Four posts on top of a drone's hub hold the thin plastic dome that covers its electronics, which makes 1,200 posts a year. Each screws onto an M3 bolt that stands 9 mm out of the hub plate, and the plate's top is the datum. The dome's skirt leans inward 13° from upright; 46.5 mm up, its inner face passes 3.4 mm outboard of the bolt's axis, and there an M3 screw comes in square to the skirt, under light loads from wind and handling in dry weather.

If a straight post met the leaning skirt, it would touch on one edge and the screw would dent the dome. So the top 6 mm of this post tapers at the skirt's own 13°, and the plastic lies along it.

It is turned from 8 mm aluminium and stands 50 mm high. The full diameter meets the skirt's line 44 mm up, just where the taper begins. At the screw the post is still 6.8 mm thick, which leaves about 1.9 mm beside the M3 hole. That hole is tilted 13° so that the screw head sits flat on the dome.

The foot is tapped 10 mm deep in a 12 mm hole, so the 9 mm bolt end doesn't bottom before the post is tight. Because the taper is round, only the cross hole has to be turned to face the skirt.

CAD program (build123d, mm):

```python
"""Dome post. Its top tapers as the dome's skirt leans."""

import math
from build123d import *

THIN_PLATE = 1.5
M3 = 3
M3_CORE = 2.5
LEAD_IN = 0.3
CLAMP_H = 14
HUB_TOP = CLAMP_H + THIN_PLATE
POST_TAP = 10
POST_DRILL = 12
DOME_Z = 57
DOME_LEAN = 13
DOME_POST_D = 8
DOME_POST = 50
DOME_POST_TAPER = 6
DOME_SCREW_Z = 5
HANGING = (Align.CENTER, Align.CENTER, Align.MAX)


def turned(profile):
    """A section of (radius, z) points, ready to revolve about z."""
    with BuildSketch(Plane.XZ) as section:
        with BuildLine():
            Polyline(*profile, close=True)
        make_face()
    return section.sketch


def tapped(plane, thread, drilled):
    """Cuts a blind M3 hole from the plane, against its normal."""
    with Locations(plane):
        Cylinder(M3 / 2, thread, align=HANGING, mode=Mode.SUBTRACT)
        Cylinder(M3_CORE / 2, drilled, align=HANGING, mode=Mode.SUBTRACT)


DOME_SLOPE = math.tan(math.radians(DOME_LEAN))
DOME_POST_TIP_D = DOME_POST_D - 2 * DOME_POST_TAPER * DOME_SLOPE
DOME_SEAT_Z = DOME_Z + DOME_SCREW_Z - HUB_TOP
DOME_SEAT = Pos(DOME_POST_TIP_D / 2 + (DOME_POST - DOME_SEAT_Z) * DOME_SLOPE, 0, DOME_SEAT_Z) * Rot(0, 90 - DOME_LEAN, 0)  # where the screw enters a post

r = DOME_POST_D / 2
with BuildPart() as pillar:
    revolve(turned([(0, 0), (r - LEAD_IN, 0), (r, LEAD_IN), (r, DOME_POST - DOME_POST_TAPER), (DOME_POST_TIP_D / 2, DOME_POST), (0, DOME_POST)]), Axis.Z)
    tapped(-Plane.XY, POST_TAP, POST_DRILL)
    with Locations(DOME_SEAT):
        Hole(M3 / 2)

result = pillar.part
```
